In our turbomolecular pump the fixed vane rings are stacked inside a 110 mm housing bore, and this ring holds two of them apart. Three go into each pump, 1,800 a year.

Datum is the top of the vane ring below. That ring is two loose half-circles of 0.5 mm sheet, with a rim 102 mm inside and 107.4 mm outside. They lie on a round step, 107.6 mm across and 2.5 mm high, and something must keep them from sliding apart. The next vane ring rests at 10.5 mm; this height sets the gaps to the spinning blades, about 0.8 mm at the closest. Above that, another ring comes down over the outside with a 107.7 mm bore, as far as 9 mm above datum.

Blade tips run inside at 102 mm diameter and must not touch. A spring presses the stack with 430 N. Gas trapped between stack and housing must be able to get out, or it will leak slowly into the vacuum.

Height is what matters here: errors add up through the stack and eat into a 0.8 mm blade gap. The ring is turned from 6061-T6 and its 10.5 mm height is held to 0.02 mm. The spring asks little of it, 430 N over about 630 mm² of rim, or 0.7 MPa.

The bore is 103.4 mm, 0.7 mm clear of the blade tips. The outside is 109.9 mm, an easy slide in the housing.

A skirt with a 107.7 mm bore hangs 2 mm down. It closes round the two half-rings, so they cannot part, and centres the spacer on the step below. It ends 1 mm above the foot of that step, so the spring's force passes only through the vane rims. The top carries a step of its own, 107.6 mm across and 2.5 mm high, for the next ring.

Four notches, 4 mm wide, cut through the skirt and 1 mm above the rim. They vent the gap behind the stack into the pumped space.

CAD program (CadQuery, mm):

```python
"""Middle spacer."""

import cadquery as cq

PLAY = 0.05
EDGE = 0.5
BORE_R = 55
RIM_R = 51.7
PITCH = 11
SHEET = 0.5
NOTCH, NOTCH_A = (4, 1), range(45, 360, 90)
STEP_R, STEP_H, NEST_H = 53.8, 2.5, 2  # each spacer nests on the step of the one below


def make_spacer(pitch):
    """Its skirt centres it and shuts in the stator halves below; step and notches lead gas from behind the stack back in."""
    height, outer, skirt = pitch - SHEET, BORE_R - PLAY, STEP_R + PLAY
    step = height - STEP_H
    notches = (
        cq.Workplane("XY", origin=(0, 0, NOTCH[1]))
        .polarArray(RIM_R + 2, NOTCH_A[0], 360, len(NOTCH_A))
        .rect(8, NOTCH[0])
        .extrude(-(NOTCH[1] + NEST_H))
    )
    return (
        cq.Workplane("XZ")
        .polyline([
            (RIM_R, 0),
            (skirt, 0),
            (skirt, EDGE - NEST_H),
            (skirt + EDGE, -NEST_H),
            (outer, -NEST_H),
            (outer, step - EDGE),
            (outer - EDGE, step),
            (STEP_R, step),
            (STEP_R, height - 0.2),
            (STEP_R - 0.2, height),
            (RIM_R, height),
        ])
        .close()
        .revolve(360, (0, 0, 0), (0, 1, 0))
        .cut(notches)
    )


result = make_spacer(PITCH)
```
